The table of an in-line hardness tester takes the test load and also carries part of a roller conveyor. Datum: test axis x = y = 0, y to the rear, z = 0 on the cast stand's seat.

- The seat is 168 wide from y = -70 to 68 and 260 wide from there to 245, over a hollow 114 wide.
- An anvil, 38 x 90 with a 10 mm slot along its foot, stands on the axis and presses with 49 kN. It must lift off by hand and return to place.
- Two air cylinders hang beneath at x = ±112. Each has three 12 mm rods at y = -38, 0 and 38, and M5 threads 30 x 98 apart.
- A lowering cradle comes down to z = 26.
- Rubber bushes meet the sides at x = ±162, y = -58, -6 and 190, z = 12, with up to 3.9 kN each.
- Push buttons reach under the front edge, y = -120, back to y = -78, across x = ±95, up to z = 13. The front plate that holds them is screwed to this edge with two M4 screws at x = ±115, z = 14.
- A folding cover ends at y = 297, between posts whose inner faces lie at x = ±130 and whose fronts lie at y = 255.

Twelve a year.

The cradle stops 1 mm above a 25 mm plate, so nothing may stand proud of it. I mill the table from bright C45 plate of that thickness. Six M12 screws hold it to the stand, their heads sunk 12.5 mm, which leaves as much steel beneath them.

The anvil's slotted foot covers 28 x 90 mm less two 8 mm pin holes, so it presses with 49,000 / 2,420 = 20 MPa; no hardened insert is needed here. Two reamed 8 mm holes, placed diagonally, locate its pins, and it lifts straight off.

The plate is 324 mm wide to meet the bushes, with three M12 threads in each edge. A 25 mm edge leaves at least 6 mm above and below each thread. At the back it narrows to 256 mm, passes between the posts and carries the folding cover's end. The screws' 13.5 mm holes let the plate shift by 0.75 mm, and a radius of 11 mm in each inner corner would leave only 0.2 mm to the post's edge. I mill those two corners to a radius of 6 mm, which leaves 1.9 mm. Under the front a pocket 16 mm deep clears the buttons. Holes of 13 mm pass the cylinder rods.

The part in CadQuery (millimetres):

```python
"""Table. Heights count from the stand's underside: the seat, z = 0 in the brief, is z = 230 here."""

import cadquery as cq

SIDES = (1, -1)


def mirrored(*points):
    """The points, and their images in x = 0."""
    return [(s * x, y) for x, y in points for s in SIDES]


def corners(a, b):
    return [(s * a, t * b) for s in SIDES for t in SIDES]


PITCH = {4: 0.7, 12: 1.75}
CLEARANCE = {5: 5.5, 12: 13.5}
COUNTERBORE = {5: 10, 12: 20}
FOOT_HALF = 140
FOOT_FRONT = -120
STAND_HALF = 130
STAND_FRONT = -70
SEAT_Z = 230
CLAMP_HOLE = 6.6  # holes by which a large piece is screwed to the milling table
TABLE_CLAMPS = mirrored((55, -50), (55, 90), (55, 255))
TABLE_HALF, TABLE_T, TABLE_BACK = 162, 25, 250
TABLE_TOP = SEAT_Z + TABLE_T
TABLE_BOLTS, ANVIL_PINS = mirrored((66, -20), (100, 135), (100, 195)), [(12, 25), (-12, -25)]
PLATE_SCREWS = mirrored((115, 244))
BUTTON_Z = 228
SLIDE_Y = (300, 330)
BEARER_BOLTS = [(y, SEAT_Z + 12) for y in (-58, -6, 190)]
CYLINDER_X, CYLINDER_RODS, CYLINDER_BOLTS = 112, (-38, 0, 38), corners(15, 49)


def symmetric(half):
    return [*half, *[(-x, y) for x, y in reversed(half)]]


def tapped(body, plane, origin, size, points, depth):
    pitch = PITCH[size]
    drill = round((size - pitch) * 10) / 10
    return (
        body.copyWorkplane(cq.Workplane(plane, origin=origin))
        .pushPoints(points)
        .cboreHole(drill, size, depth, depth + 3 * pitch)
    )


def cylinder_holes(points):
    return [(x + s * CYLINDER_X, y) for s in SIDES for x, y in points]


def make_table():
    table = (
        cq.Workplane("XY", origin=(0, 0, SEAT_Z))
        .polyline(symmetric([
            (FOOT_HALF, FOOT_FRONT),
            (TABLE_HALF, STAND_FRONT - 10),
            (TABLE_HALF, TABLE_BACK),
            (STAND_HALF - 2, TABLE_BACK),
            (STAND_HALF - 2, SLIDE_Y[0]),
        ]))
        .close()
        .extrude(TABLE_T)
    )
    table = table.edges("|Z").filter(lambda e: e.Center().y < 0).fillet(8)
    table = table.edges("|Z and >Y").fillet(4)
    table = table.edges("|Z").filter(
        lambda e: abs(e.Center().y - TABLE_BACK) < 0.1 and abs(e.Center().x) > TABLE_HALF - 1
    ).fillet(4)
    # the inner corners' 6 clears the posts
    table = table.edges("|Z").filter(
        lambda e: abs(e.Center().y - TABLE_BACK) < 0.1 and abs(e.Center().x) < STAND_HALF
    ).fillet(6)

    # room for the buttons
    front, back = FOOT_FRONT - 20, STAND_FRONT - 2
    buttons = (
        cq.Workplane("XY", origin=(0, (front + back) / 2, SEAT_Z))
        .rect(2 * 105, back - front)
        .extrude(BUTTON_Z + 18 - SEAT_Z)
        .edges("|Z")
        .fillet(11)
    )
    table = table.cut(buttons)

    table = (
        table.copyWorkplane(cq.Workplane("XY", origin=(0, 0, TABLE_TOP)))
        .pushPoints(TABLE_BOLTS)
        .cboreHole(CLEARANCE[12], COUNTERBORE[12], 12.5)
        .pushPoints(ANVIL_PINS)
        .hole(8.02)
        .pushPoints(TABLE_CLAMPS)
        .hole(CLAMP_HOLE)
        .pushPoints(cylinder_holes(CYLINDER_BOLTS))
        .cboreHole(CLEARANCE[5], COUNTERBORE[5], 5.5)
        .pushPoints(cylinder_holes([(0, y) for y in CYLINDER_RODS]))
        .hole(13)
    )

    table = tapped(table, "XZ", (0, FOOT_FRONT, 0), 4, PLATE_SCREWS, 10)
    table = tapped(table, "YZ", (TABLE_HALF, 0, 0), 12, BEARER_BOLTS, 18)
    table = tapped(table, "ZY", (-TABLE_HALF, 0, 0), 12, [(z, y) for y, z in BEARER_BOLTS], 18)
    return table


result = make_table()
```
